The base frame of a 2.5 m wide indoor air-conditioning cabinet needs cross members between its two long rails, which are 80 mm high and stand 758 mm apart, face to face, with their tops flush under a 1.2 mm floor sheet. Two of the three members each carry one end of a wet cooling coil, about 1500 N, whose foot is held through the floor sheet by 4.2 mm tapping screws at 79 and 359 mm from the front rail's inner face. The third closes the right end of the base between two corner posts, also 758 mm apart, and 1200 are needed a year.

I take the worst case, all 1500 N at mid-span: 1500 × 758 / 4 = 284 N m. Box section in S235 steel, 40 x 80 mm with 2 mm walls, has a modulus of about 9500 mm³, so the stress is 30 MPa and the sag under 0.2 mm. The 80 mm height matches the rails, so the floor sheet lies flat on all of them.

The piece is sawn square to 758 mm, for a plain weld at each end. Two 3.2 mm pilot holes are drilled in a jig, through the upper wall only, 79 and 359 mm from the front end. The end member needs no holes, but I leave them in: one piece then serves all three places, and the floor sheet covers them. It is powder coated with the welded frame.

CAD program (FreeCAD, mm):

```python
"""Sill. The origin is the middle of the tube; the front end lies at x = -379, against the front rail's inner face, and z points up."""

import FreeCAD as App
import Part
from FreeCAD import Vector

DEPTH = 889
PILOT = 3.2
PANEL = 25.5
FY = DEPTH / 2 - PANEL
TUBE, TUBE_WALL, TUBE_R, BASE_H = 40, 2, 3, 80
SHORT = 2 * (FY - TUBE)
COIL_SCREWS = [(x, 0) for x in (-300, -20)]


def rounded_bar(length, width, h, radius):
    bar = Part.makeBox(length, width, h, Vector(-length / 2, -width / 2, -h / 2))
    long_edges = [e for e in bar.Edges if e.BoundBox.XLength > length / 2]
    return bar.makeFillet(radius, long_edges)


def box_tube(h, length):
    bore = rounded_bar(length, TUBE - 2 * TUBE_WALL, h - 2 * TUBE_WALL, TUBE_R - TUBE_WALL)
    return rounded_bar(length, TUBE, h, TUBE_R).cut(bore)


result = box_tube(BASE_H, SHORT)
for x, y in COIL_SCREWS:
    result = result.cut(
        Part.makeCylinder(PILOT / 2, 2 * TUBE_WALL, Vector(x, y, BASE_H / 2), Vector(0, 0, -1))
    )

Part.show(result)
```
